An elastic band runs along the worker's arm to lift the forearm. A soft wrap below the elbow keeps that band close to the arm. Design the wrap.

- The forearm over its sleeve is oval, about 80 by 98 mm, with a girth near 287 mm. The wrap must still draw in by 10 mm on a thinner arm.
- Room along the arm: from 60 to 195 mm below the elbow.
- A 38 mm strap is sewn round its middle and closes it through a plastic loop.
- A webbing bridge 15 mm wide is sewn across it beside the strap, on the elbow side. The elastic slides freely under this bridge, so it does not drag the wrap along the arm.
- It is worn all day over clothing, in dust and sweat, and is washed.
- 300 a year, the same piece for both arms.

The strap does the closing, so the wrap only has to spread its pressure and carry the bridge. I use padded fabric 3 mm thick, cut on the laser as a plain rectangle of about 283 x 80 mm. With no left or right shape, one piece serves both arms.

Its height follows from what is sewn on it. The 38 mm strap in the middle leaves 21 mm on each side, and the 15 mm bridge sits in one of these with 3 mm free at either edge. Centred 118 mm below the elbow, the wrap covers 78 to 158 mm, well inside its room. Round the oval its ends stop 14 mm short of meeting, so it can draw in by more than the 10 mm asked for before they touch. The strap's loop bridges that gap.

The part in CadQuery (millimetres):

```python
"""Forearm cuff. Z runs along the forearm; the origin is in the middle of the wrap, 118 mm below the elbow."""

import cadquery as cq

ARM_FLAT = 18
CUFF_T = 3
CUFF_GAP = 14
FOREARM_R = 40
FOREARM_H = 80


def oval(radius, gap):
    """A wrap round a limb, long in Y, open by gap on its +X side."""
    outer = radius + CUFF_T
    inside = (
        cq.Workplane("XY")
        .slot2D(ARM_FLAT + 2 * radius, 2 * radius, 90)
        .extrude(FOREARM_H / 2, both=True)
    )
    opening = cq.Workplane("XY").box(2 * outer, gap, FOREARM_H, centered=(False, True, True))
    return (
        cq.Workplane("XY")
        .slot2D(ARM_FLAT + 2 * outer, 2 * outer, 90)
        .extrude(FOREARM_H / 2, both=True)
        .cut(inside)
        .cut(opening)
    )


result = oval(FOREARM_R, CUFF_GAP)
```
